When a technician pushes a 50-way plug into a robot's connector panel, two uprights behind the panel must take the push, up to 150 N between them at 140 mm above the base plate. Each is held from below by two M4 screws 11 mm apart, in line with the push. The panel's side wing, 1.5 mm sheet, lies against the upright's side and is held by M4 screws 35 and 140 mm above the base plate. The robot has two of them, so 400 are needed a year.

Each upright is a cantilever with 75 N at 140 mm, or 10.5 N m at its foot. I take 20 x 10 mm flat bar in 6061 and stand it with the 20 mm along the push. At the foot, with both screw holes taken out, the section modulus is about 590 mm³, so the stress is 18 MPa.

The bar is sawn to 150 mm, which leaves 10 mm above the upper panel screw. Only the foot is faced, because only the foot has to stand square.

The two foot threads are 11.5 mm deep. The panel's threads run through the 10 mm thickness, so they can be tapped from either side, and the same piece serves left and right.

The model, in build123d:

```python
"""Panel post. Two of them take the push of the plugs."""

import math
from build123d import *

PITCH = {2: 0.4, 3: 0.5, 4: 0.7, 5: 0.8, 6: 1}
FOOT_T = 10
WING_SCREW_Z = (45, 150)
PANEL_POST = (20, 10, 150)
PANEL_POST_PITCH = 11
PANEL_POST_TAP = 11.5
UP = (0, 0, 1)
DOWN = (0, 0, -1)
NORTH = (0, 1, 0)
STANDING, HANGING = (Align.CENTER, Align.CENTER, Align.MIN), (Align.CENTER, Align.CENTER, Align.MAX)


def polar(r, az):
    return r * math.cos(math.radians(az)), r * math.sin(math.radians(az))


def circle_of(pcd, count, start=0):
    return [polar(pcd / 2, start + 360 * k / count) for k in range(count)]


def facing(points, way):
    """Places whose +Z points along way: out of a hole's mouth, or toward a screw's head."""
    return [Location(Plane(origin=p, z_dir=way)) for p in points]


def level(points, z, way=UP):
    return facing([(x, y, z) for x, y in points], way)


def holes(places, d, depth):
    with Locations(*places):
        Cylinder(d / 2, depth, align=HANGING, mode=Mode.SUBTRACT)


def tapped(places, m, depth):
    """Blind thread, with the core hole two pitches deeper."""
    holes(places, m, depth)
    holes(places, m - PITCH[m], depth + 2 * PITCH[m])


PANEL_POST_THREADS = facing([(0, PANEL_POST[1] / 2, z - FOOT_T) for z in WING_SCREW_Z], NORTH)

with BuildPart() as post:
    Box(*PANEL_POST, align=STANDING)
    holes(PANEL_POST_THREADS, 4, PANEL_POST[1])
    tapped(level(circle_of(PANEL_POST_PITCH, 2), 0, DOWN), 4, PANEL_POST_TAP)

result = post.part
```
